Exchangeable pump heads, 91 mm wide and 103 mm high, are screwed to this part, which passes their load to a steel bracket inside the pump and keeps leaks out of the case. From the shaft axis and the head's rear face, the head has M4 screws 31.75 mm to each side and 12.7 mm down, reaching 7 mm in, and holes for 4 mm pegs 18.5 mm to each side; the bracket's face lies 30.5 mm back, with M4 threads 32.5 mm to each side at 2 and 36 mm up and a 38.2 mm centring hole free for 1.4 mm, and the case between, its front 4.5 mm back, has an opening 79 × 66 mm, centred 11 mm up, round which a 3 mm foam gasket is squeezed to 2 mm by this part. An 18 mm coupling turns on the axis up to 3 mm behind the head, each head screw pulls 560 N, spills include 70% ethanol, and 3,000 a year are made for five years.

The head's load should reach steel without passing through the case. Four hollow wells therefore go through the case's opening and stand on the bracket. They are open in front, so their screws are driven from there and the head then hides them.

A sleeve round the coupling enters the bracket's hole by 1.2 mm. Three small ribs on it come within 0.02 mm of the hole and centre the head on the motor. The sleeve also shuts the coupling off from the case, and has to drain leaks forward. Its draft makes the plain floor fall 0.3 mm toward the motor, so leaks there would run back and out at the bracket into the case. A channel is therefore sunk in the floor and leaves through a 4 mm hole in the face. It starts 27 mm behind the head, 2 mm past the coupling's rear end. Its bottom lies 17.4 mm below the axis there and 17.9 mm at the face, so it falls 0.5 mm forward; this leaves 1.3 mm of wall. One tapered pin, drawn out forward, forms channel and hole.

Plain plastic threads would wear as heads are changed, so 5 mm holes take brass inserts 8 mm long. A pull of 560 N shears the plastic round one by 560 / (π × 5 × 8) = 4.5 MPa. The holes are 10 mm deep. Bosses that ended there too would leave them open behind, and leaks could pass the threads into the case. The bosses therefore reach 12 mm back, so that 2 mm of plastic closes the holes.

15,000 pieces pay for a mould, which forms wells, sleeve and pegs at once. PBT with 30% glass is stiff and takes up little water. The 2.5 mm face stays 1.5 mm inside the head's outline.

The part in CadQuery (millimetres):

```python
"""Mounting plate: x across, y up from the shaft axis, z forward from the head's rear face."""

from math import cos, radians, sin, tan
import cadquery as cq


def polar(r, angle):
    return (r * cos(radians(angle)), r * sin(radians(angle)))


def pair(x, y):
    return [(x, y), (-x, y)]


WALL = 3
DRAFT = 1
FINE_DRAFT = 0.6
BRACKET_Y = 26
MOTOR_PILOT = 38.1
HEAD_WALL = 2.5
MOUNT, PIPS, PIP = pair(31.75, -12.7), pair(18.5, 0), (4, 2)
PLATE_T, PLATE_WELLS, PILOT_HOLE, SPIGOT = 4.5, pair(32.5, 2) + pair(32.5, 36), MOTOR_PILOT + 0.1, (MOTOR_PILOT - 0.4, 1.2)
HALF, BOTTOM, CROWN, BASE_R, CORNER_R = 45.5, -32, 71, 39, 18
COUPLING_D = 18


def posts(d, z0, z1, at=((0, 0),), taper=0):
    """Round posts from z0 to z1, of diameter d at z0, narrowing on the way by the taper."""
    end_r = d / 2 - abs(z1 - z0) * tan(radians(taper))
    post = (
        cq.Workplane("XZ")
        .polyline([(0, z0), (d / 2, z0), (end_r, z1), (0, z1)])
        .close()
        .revolve(360, (0, 0, 0), (0, 1, 0))
        .val()
    )
    return cq.Workplane("XY").pushPoints(list(at)).eachpoint(lambda loc: post.moved(loc))


def head_outline(inset):
    return (
        cq.Sketch()
        .push([(0, (BOTTOM + CROWN) / 2)])
        .rect(2 * (HALF - inset), CROWN - BOTTOM - 2 * inset)
        .reset()
        .vertices("<Y")
        .fillet(CORNER_R + 1 - inset)
        .reset()
        .vertices(">Y")
        .fillet(BASE_R - inset)
        .reset()
    )


back, (spigot, spigot_l) = -PLATE_T - BRACKET_Y, SPIGOT
plate = (
    cq.Workplane("XY", origin=(0, 0, -HEAD_WALL))
    .placeSketch(head_outline(1.5))
    .extrude(HEAD_WALL, taper=DRAFT)
)

# Screw wells that stand on the motor bracket, their ribs, and bosses for the inserts
plate = plate.union(posts(12.5, -1, back, PLATE_WELLS, FINE_DRAFT))
(x, y0), (_, y1) = PLATE_WELLS[::2]
rib_y0 = MOUNT[0][1]
# The YX plane faces back, toward the bracket: its first coordinate is y, its second x
side_ribs = (
    cq.Workplane("YX", origin=(0, 0, -1))
    .pushPoints([((rib_y0 + y1) / 2, x), ((rib_y0 + y1) / 2, -x)])
    .rect(y1 - rib_y0, 2)
    .extrude(8, taper=DRAFT)
)
cross_rib = (
    cq.Workplane("YX", origin=(0, 0, -1))
    .center(y1, 0)
    .rect(2, 2 * x)
    .extrude(8, taper=DRAFT)
)
plate = plate.union(side_ribs).union(cross_rib)
plate = plate.union(posts(10.4, -1, -12, MOUNT, DRAFT))  # 2 mm longer than the holes, to close them
plate = plate.cut(posts(8.8, 0, back + WALL, PLATE_WELLS, FINE_DRAFT)).cut(posts(4.5, back, 0, PLATE_WELLS))
plate = plate.cut(posts(5, 0, -10, MOUNT)).cut(posts(COUPLING_D + 2, 0, -HEAD_WALL))
plate = plate.union(posts(PIP[0], 0, PIP[1], PIPS, 5))

ribs = [polar(PILOT_HOLE / 2 - 0.52, angle) for angle in (90, 210, 330)]
plate = plate.union(posts(spigot, back - spigot_l, -HEAD_WALL, taper=-FINE_DRAFT))
plate = plate.union(posts(1, back - spigot_l, -HEAD_WALL, ribs, -FINE_DRAFT))
plate = plate.cut(posts(spigot - 3.4, back - spigot_l, -HEAD_WALL, taper=FINE_DRAFT))
# The drain falls forward along the sleeve's floor, from behind the coupling out through the face
plate = plate.cut(posts(4, 0, -27, [(0, -15.9)], DRAFT))

result = plate
```
